- Carries the right front motor of a 249 g camera drone, and is also its landing leg. It folds 162° down and back.
- Datum: where the hinge axis leaves the body. f is forward, o outward along the hinge, u up along the motor's shaft; mm.
- Hinge: a steel tang, 5 × 4.6, tapering 3° a side, from o 2.1 to 7.8. A 1.8 mm cross hole at o 4.8 stands 18° from u, its top toward the rear. The hinge's 7.6 mm mouth ends at o 2.
- Motor foot at f 68.5, o 49.4, u 1.8: three M1.6 threads, 1.7 deep, on a 4.8 radius. Its 18 mm bell turns from 2 mm above the foot; the shaft's end turns 0.1 mm above it.
- Ground contact: f 84, o 54, u −27.4, through a 1.2 mm rubber pad.
- Inside: three 0.7 mm wires and a 0.8 mm coax, leaving at f 4.8, u −1.1; an antenna 20 × 3.2 × 0.6 in the leg.
- Loads: 2.3 N thrust, 8 N landing.
- 500,000 a year.

Motor seat, leg, wire duct and hinge socket in one light piece call for injection moulding. PA6-GF30 gives the stiffness that a long arm needs.

The beam is a channel, open on one side so that the wires can be laid in; a separate cover closes it. The wall behind the wires is about 1 mm. The leg has a similar pocket for the antenna, with a passage to the space under the motor.

The root is a round boss, 14 mm across, with a tapered socket for the tang. A screw through the cross hole locks the two, and a raised boss gives it length to bite.

The motor stands in a recess on a 1.3 mm floor. Screws 3 mm long from below then use all 1.7 mm of the foot's threads. A 4 mm hole under the shaft keeps its turning end free. The screws sit in a pocket with a rebate for a cap, and the same pocket leads the motor's wires into the channel.

The part in build123d (millimetres):

```python
"""Right front arm, drawn as the left one and mirrored at the end.

The origin is the brief's datum, y is o and z is u. f is +x while the left arm is drawn, and -x in the result.
"""

import math
from functools import cache
from build123d import *

COVE = 0.6
PILOT = 1.3
SUNK_D = 3.2
SUNK_CONE = 59
TANG_SCREW_HOLE = (PILOT, 10.8)
ROTOR_CANT, ROTOR_LEAN = 6, 18
FRONT_AT = (31, -28, 9.5)
FRONT_YAW = 31
CASE_D = 7.6
TANG, TANG_L, TANG_TAPER, TANG_HOLE, TANG_GAP = (5, 4.6), 5.8, 3, 2.8, 0.1
FRONT_PROUD = 2
BEAM_AT, BEAM_YAW = 7.6, 29.5
FRONT_BEAM = [(-2.5, 4.2, -2.5, -4.4, -3, 1.4), (1, 4.9, 1, -5.8, -5.6, 3.2), (4.5, 4.9, 4.5, -5.9, -5.2, 3.6), (9, 4.8, 9, -5.5, -4.1, 3.7), (15, 4.7, 15, -5.1, -3.8, 3.7), (40, 4.4, 40, -5.2, -3.7, 3.6), (66, 4, 66, -5.3, -3.7, 3.7),
              (70, 3.7, 70, -4.4, -4, 5.2), (73.5, 3.6, 73.5, -4.2, -4.4, 8.8), (80, 3.6, 80, -4.2, -4.6, 11.2), (86, 3.5, 85.5, -4.2, -4.6, 9.4), (91, 3.1, 88.8, -4.5, -4.7, 6.8), (96.6, 2.5, 90.8, -5.3, -4.8, 6.4),
              (98.2, 1.1, 92, -7.2, -4.8, 6.3), (98.3, -3.4, 92.8, -10.6, -4.8, 6.2), (98.3, -12, 93.2, -18.5, -4.8, 6.1), (98.3, -21.5, 93.5, -27, -4.8, 6.1), (98.3, -27.5, 93.7, -32.5, -4.8, 6.1)]
LEG_END, HEEL = -26.2, (4.4, -24.4)
FRONT_MOTOR = (80.2, 2.6, 1.8)  # the motor's foot: along, across and above the beam
FRONT_COVER, COVER_SPLIT = (8.5, 68.5), -2
FRONT_CHANNEL = 2.6
ARM_COVE = 0.8
CAP_T = 0.9
LEG_SPLIT, LEG_COVER_TOP, LEG_ROOM = 96.9, 0.2, 94.4
ROOT_R, SCREW_BOSS = 7, (5.4, 6.8)  # the boss round the cross screw: across its foot, and its top
LEG_STEP = (92.4, -3.3, 4.5, -17)  # the raised field inside the leg: its face, y0, y1 and its lower end
BELL_D = 18
MOTOR_SUNK = 1.6
MOTOR_FLOOR = 1.3
MOUNT_R = 4.8
SHAFT_RELIEF = 4  # the hole in an arm under the turning end of the shaft


def sin(degrees):
    return math.sin(math.radians(degrees))


def cos(degrees):
    return math.cos(math.radians(degrees))


def tan(degrees):
    return math.tan(math.radians(degrees))


ROTOR_AXIS = Vector(tan(ROTOR_CANT), -tan(ROTOR_LEAN), 1).normalized()
FRONT_AXIS = Vector(cos(FRONT_YAW), sin(FRONT_YAW), -ROTOR_AXIS.dot(Vector(cos(FRONT_YAW), sin(FRONT_YAW), 0)) / ROTOR_AXIS.Z).normalized()
FRONT = Plane(FRONT_AT, FRONT_AXIS.cross(ROTOR_AXIS), ROTOR_AXIS).location  # the front arm: y its hinge, z its rotor
BEAM = Pos(0, BEAM_AT) * Rot(0, 0, BEAM_YAW)
FRONT_SEAT = BEAM * Pos(FRONT_MOTOR)
UPRIGHT = Plane(FRONT_AT, FRONT_AXIS.cross(Vector(0, 0, 1)), FRONT_AXIS.cross(Vector(0, 0, 1)).cross(FRONT_AXIS)).location  # y along the front hinge, x level
FRONT_SHAFT = UPRIGHT * Pos(0, FRONT_PROUD) * Rot(-90, 0, 0) * Rot(0, 0, 180)
ACROSS = Plane.YZ  # sketches in y and z
FACING = Plane.XZ  # sketches in x and z; its normal points to -y


def inset(points, by):
    """An outline of (x, y, corner radius) drawn in by that much."""
    corners = [Vector(p[0], p[1]) for p in points]
    turn = math.copysign(1, sum(a.cross(b).Z for a, b in zip(corners, corners[1:] + corners[:1])))
    out = []
    for k, p in enumerate(points):
        a, b = (corners[k] - corners[k - 1]).normalized(), (corners[(k + 1) % len(points)] - corners[k]).normalized()
        moved = corners[k] + Vector(-(a.Y + b.Y), a.X + b.X) * (turn * by / (1 + a.dot(b)))
        radius = p[2] if len(p) > 2 else 0
        out.append((moved.X, moved.Y, max(radius - by * math.copysign(1, turn * a.cross(b).Z), 0.2) if radius else 0))
    return out


def outline(points, plane=Plane.XY):
    """A face on that plane from corners (x, y) or (x, y, radius)."""
    corners, runs = [Vector(p[0], p[1]) for p in points], []
    for k, p in enumerate(points):
        a, b = (corners[k - 1] - corners[k]).normalized(), (corners[(k + 1) % len(points)] - corners[k]).normalized()
        radius, half = p[2] if len(p) > 2 else 0, a.get_angle(b) / 2
        runs.append([corners[k] + a * (radius / tan(half)), corners[k] + (a + b).normalized() * (radius / sin(half) - radius), corners[k] + b * (radius / tan(half))] if radius else [corners[k]])
    edges = []
    for run, following in zip(runs, runs[1:] + runs[:1]):
        if len(run) == 3:
            edges.append(Edge.make_three_point_arc(*run))
        edges.append(Edge.make_line(run[-1], following[0]))
    face = Face(Wire(edges))
    return plane.location * (face if face.normal_at().Z > 0 else -face)


def oblong(x0, x1, y0, y1, radius=0):
    return [(x0, y0, radius), (x1, y0, radius), (x1, y1, radius), (x0, y1, radius)]


def prism(points, start, end, draft=0, plane=Plane.XY):
    """An outline carried from start to end along the plane's normal, narrowing by the draft."""
    if not draft:
        return Solid.extrude(outline(points, plane.offset(start)), plane.z_dir * (end - start))
    narrow = inset(points, abs(end - start) * tan(draft))
    return Solid.make_loft([outline(points, plane.offset(start)).outer_wire(), outline(narrow, plane.offset(end)).outer_wire()], ruled=True)


def coved(room, way, radius=COVE):
    """A pocket whose floor, the largest flat face that looks that way, runs into its walls with a radius."""
    room = room.solid()
    return room.fillet(radius, room.faces().filter_by(GeomType.PLANE).filter_by(lambda face: face.normal_at().dot(Vector(way).normalized()) > 0.9).sort_by(SortBy.AREA)[-1].edges())


def block(x0, x1, y0, y1, z0, z1):
    return Solid.make_box(x1 - x0, y1 - y0, z1 - z0, Plane((x0, y0, z0)))


def peg(start, end, d, draft=0):
    """A round pin, boss or hole from start to end, narrowing by the draft."""
    way = Vector(end) - Vector(start)
    plane = Plane(start, z_dir=way)
    return Solid.make_cone(d / 2, d / 2 - way.length * tan(draft), way.length, plane) if draft else Solid.make_cylinder(d / 2, way.length, plane)


def pegs(spots, start, end, d, draft=0):
    return [peg((x, y, start), (x, y, end), d, draft) for x, y in spots]


def blend(rows, count):
    """Rows at even steps, on curves that pass through the given ones and never overshoot them."""
    steps = [math.hypot(b[0] - a[0], max(abs(v - u) for u, v in zip(a[1:], b[1:]))) for a, b in zip(rows, rows[1:])]
    rates = [[(v - u) / h for u, v in zip(a, b)] for a, b, h in zip(rows, rows[1:], steps)]
    slopes = [rates[0], *([2 * p * q / (p + q) if p * q > 0 else 0 for p, q in zip(a, b)] for a, b in zip(rates, rates[1:])), rates[-1]]
    out = []
    for i in range(count):
        s, k = i * sum(steps) / (count - 1), 0
        while k < len(steps) - 1 and s > steps[k]:
            s, k = s - steps[k], k + 1
        t, h = s / steps[k], steps[k]
        out.append([(1 + 2 * t) * (1 - t) ** 2 * a + t * (1 - t) ** 2 * h * p + t * t * (3 - 2 * t) * b + t * t * (t - 1) * h * q for a, b, p, q in zip(rows[k], rows[k + 1], slopes[k], slopes[k + 1])])
    return out


def ring(points, arcs):
    """A smooth closed curve inside its control points, in so many arcs; these meet in the middle of straight runs."""
    step, closed = len(points) // arcs, [*points, points[0]]
    return Wire([Edge.make_bspline(closed[k:k + step + 1], [0, 0, 0, *range(step - 1), *[step - 2] * 3], 3) for k in range(0, len(points), step)])


def flowing(sections, arcs=2):
    return Solid.make_loft([ring(points, arcs) for points in sections])


def beam(rows, count):
    """An arm's beam: crowned all round, so that it leaves the mould either way."""
    sections = []
    for x1, z1, x0, z0, y0, y1 in blend(rows, count):
        belly, up = Vector(x0, 0, z0), Vector(x1 - x0, 0, z1 - z0)
        w, h, r, crown = (y1 - y0) / 2, up.length / 2, min(1.6, up.length / 4), 0.12
        quarter = [(w, 0), (w, 0.3), (w - crown, h - r), (w - 2 * crown, h - 2 * crown), (w - r, h - crown), (0.5, h), (0, h)]
        around = [(a * u, b * v) for a, b, way in ((1, 1, 1), (-1, 1, -1), (-1, -1, 1), (1, -1, -1)) for u, v in quarter[::way][:-1]]
        sections.append([belly + up * ((h + v) / (2 * h)) + Vector(0, y0 + w + u, 0) for u, v in around])
    return flowing(sections, 4)


@cache
def front_beam():
    sole = prism([(-9, LEG_END), (HEEL[0], LEG_END, 2), (6.6, HEEL[1]), (9, HEEL[1]), (9, -40), (-9, -40)], 85, 105, plane=ACROSS)
    return BEAM * (beam(FRONT_BEAM, 60) - sole)


def front_root():
    """The round root of the front arm: y, middle, half length, half height."""
    rows = [(0.15, 0, ROOT_R, ROOT_R), (3.5, 0.1, 6.8, 6.8), (6.4, 0.9, 6.6, 6.4), (8.8, 2.8, 5.8, 5.5), (10.6, 5.2, 4.4, 4), (11.8, 7.6, 2.4, 2)]
    return Solid.make_loft([Wire([Edge.make_ellipse(a + 0.01, b, Plane((x, y, 0), (-1, 0, 0), (0, 1, 0)))]) for y, x, a, b in blend(rows, 12)])


def sunk_hole(d, depth):
    """A hole for a countersunk head at z = 0, with the way in to it."""
    return peg((0, 0, 0), (0, 0, 5), SUNK_D) + peg((0, 0, 0), (0, 0, (d - SUNK_D) / 2 / tan(SUNK_CONE)), SUNK_D, SUNK_CONE) + peg((0, 0, 0), (0, 0, -depth), d)


def tang(start=TANG_GAP, end=TANG_L):
    """The socket for the hinge's tapered tang."""
    out = (TANG_GAP - start) * tan(TANG_TAPER)
    return prism(inset(oblong(-TANG[0] / 2, TANG[0] / 2, -TANG[1] / 2, TANG[1] / 2, 0.7), -out), start, end, TANG_TAPER)


MOUNT = [(MOUNT_R * cos(a), MOUNT_R * sin(a)) for a in (90, 210, 330)]
MOTOR_POCKET = [((MOUNT_R + 4) * cos(a), (MOUNT_R + 4) * sin(a), 2) for a in (90, 210, 330)]
FRONT_POCKET = [(-11, -4.4, 1), MOTOR_POCKET[2], MOTOR_POCKET[0], (-5.6, -0.9, 1), (-11, -0.9, 1)]
FRONT_HOLLOW = [(-10.2, -4.4, 0.5), (11, -4.4, 1), (11, 1, 1.5), (4.8, 4.4, 3), (0, 7.4, 2), (-5.4, 4, 3), (-9, -0.4, 2), (-12.4, -0.8, 0.5), (-12.4, -3, 0.5), (-10.2, -3)]
FRONT_CAP_Z = CAP_T - 6


def through_front(points, y0, y1, draft=0):
    """A side view of the front beam (x, z, radius) at the cover's split, carried along the hinge's direction from y0 to y1 across the beam."""
    at = lambda y, by: BEAM * Pos((y - COVER_SPLIT) * tan(BEAM_YAW), y) * outline(inset(points, by), FACING)
    return Solid.make_loft([at(y0, 0).outer_wire(), at(y1, abs(y1 - y0) * tan(draft) / cos(BEAM_YAW)).outer_wire()], ruled=True)


def into_leg(points, x0, x1, draft=0):
    """An end view of the leg (y, z, radius) at its cover's split, carried square to the hinge from x0 to x1 along the beam."""
    at = lambda x, by: BEAM * Pos(x, (LEG_SPLIT - x) * tan(BEAM_YAW)) * outline(inset(points, by), ACROSS)
    return Solid.make_loft([at(x0, 0).outer_wire(), at(x1, abs(x1 - x0) * tan(draft) / cos(BEAM_YAW)).outer_wire()], ruled=True)


def front_window(play=0.0):
    return through_front(inset([(FRONT_COVER[0], -7, 3), (FRONT_COVER[1], -7, 3), (FRONT_COVER[1], 2.9, 2.6), (FRONT_COVER[0], 3.7, 3)], play), COVER_SPLIT - play, -6, -1)


def front_channel():
    """The cable channel behind the cover."""
    channel = through_front([(FRONT_COVER[0] + 1.2, -4.2, 1.5), (FRONT_COVER[1] - 1, -4.2, 1.5), (FRONT_COVER[1] - 1, 2.65, 1.5), (FRONT_COVER[0] + 1.2, 3.4, 2.4)], COVER_SPLIT - 0.1, FRONT_CHANNEL, 1)
    return coved(channel, Plane(BEAM).y_dir, ARM_COVE)


def leg_window(play=0.0):
    return BEAM * block(LEG_SPLIT + play, 101, -7, 8, -28, LEG_COVER_TOP - play)


def leg_room():
    """The antenna's pocket, and the way to it from under the motor."""
    pocket = Solid.make_loft([(BEAM * outline([(y0, -25 + draft, 1), (y1 - 1.6, -25 + draft, 1), (y1, -23, 1), (y1, -0.4 - draft, 1), (y0, -0.4 - draft, 1)], ACROSS.offset(x))).outer_wire()
                              for x, y0, y1, draft in ((LEG_SPLIT + 0.2, -3.9, 4.9, 0), (LEG_ROOM, -2.25, 4.9, 0.05))], ruled=True)
    return coved(pocket, -Plane(BEAM).x_dir) + into_leg(oblong(-3.2, -0.4, -2.9, -0.6, 0.8), LEG_SPLIT + 0.1, 82.5, 0.7)


def cross_screw():
    """The head of the screw through the left front tang, in the arm's frame."""
    return FRONT.inverse() * FRONT_SHAFT * Pos(0, SCREW_BOSS[1] - 0.4, TANG_HOLE) * Rot(-90, 0, 0)


LEAD_EXIT = (4.8, -1.1)  # x and z at which the leads leave the front arm's face


def root_sockets():
    """In the front arm's face: room for the hinge's mouth, the socket for its tang, and the leads' way."""
    x, z = LEAD_EXIT
    cartridge = FRONT.inverse() * FRONT_SHAFT * (tang(0, TANG_L + 0.2) + peg((0, 0, TANG_GAP), (0, 0, -FRONT_PROUD), CASE_D + 0.3, -1))
    return cartridge + prism(oblong(x - 1.1, x + 1.1, z - 1.5, z + 1.5, 0.7), 0, -8, 1, FACING)


def root_hollow():
    """Open below: it thins the root, and leads from the channel to the face."""
    return prism([(3.6, 5.8, 0.4), (5.8, 5.8, 0.6), (7, 8.2, 1), (7.1, 11.2), (10.8, 12.2), (10.8, 16, 0.4), (3, 11.4, 1), (1.2, 9.4, 0.4), (3.4, 8.6)], -8, 2.8, 1)


@cache
def front_arm_as_moulded():
    with BuildPart() as arm:
        add(front_beam())
        add(front_root())
        face, y0, y1, end = LEG_STEP
        add(BEAM * prism(oblong(face, face + 2, y0, y1, 0.5), -5.5, end, 1))
        x, y, _ = (cross_screw() * Pos(0, 0, 0.7)).position
        add(peg((x, y, 3.5), (x, y, SCREW_BOSS[1]), SCREW_BOSS[0], 7))
        add([BEAM * peg((71.3, -3.9, -0.4), (71.3, -3.9, z), 2.8, 8) for z in (1.9, -3.3)])  # a bumper for the folded blades
        add(FRONT_SEAT * peg((0, 0, MOTOR_SUNK), (0, 0, 5), BELL_D + 0.8, -30), mode=Mode.SUBTRACT)

        # the motor's pocket, its screws' pocket and the rebate of the cap
        add(FRONT_SEAT * prism(FRONT_POCKET, 0, 3), mode=Mode.SUBTRACT)
        add(FRONT_SEAT * prism(FRONT_HOLLOW, -MOTOR_FLOOR, -9, -1), mode=Mode.SUBTRACT)
        add(FRONT_SEAT * prism(inset(FRONT_HOLLOW, -0.6), FRONT_CAP_Z, -9), mode=Mode.SUBTRACT)
        add([FRONT_SEAT * hole for hole in (*pegs(MOUNT, 0.5, -2, 1.8), prism(oblong(-10.8, -7.2, -4.2, -1.1, 1), 0.5, -2), peg((0, 0, 0.5), (0, 0, -2), SHAFT_RELIEF))], mode=Mode.SUBTRACT)

        for hollow in (front_window(), front_channel(), leg_window(), leg_room(), root_sockets(), root_hollow()):
            add(hollow, mode=Mode.SUBTRACT)
    return arm.part


@cache
def make_left_front_arm():
    with BuildPart() as arm:
        add(front_arm_as_moulded())
        add(cross_screw() * sunk_hole(*TANG_SCREW_HOLE), mode=Mode.SUBTRACT)
    return arm.part


left = make_left_front_arm()

with BuildPart() as right:
    add(left)
    mirror(about=Plane.YZ, mode=Mode.REPLACE)

result = right.part
```
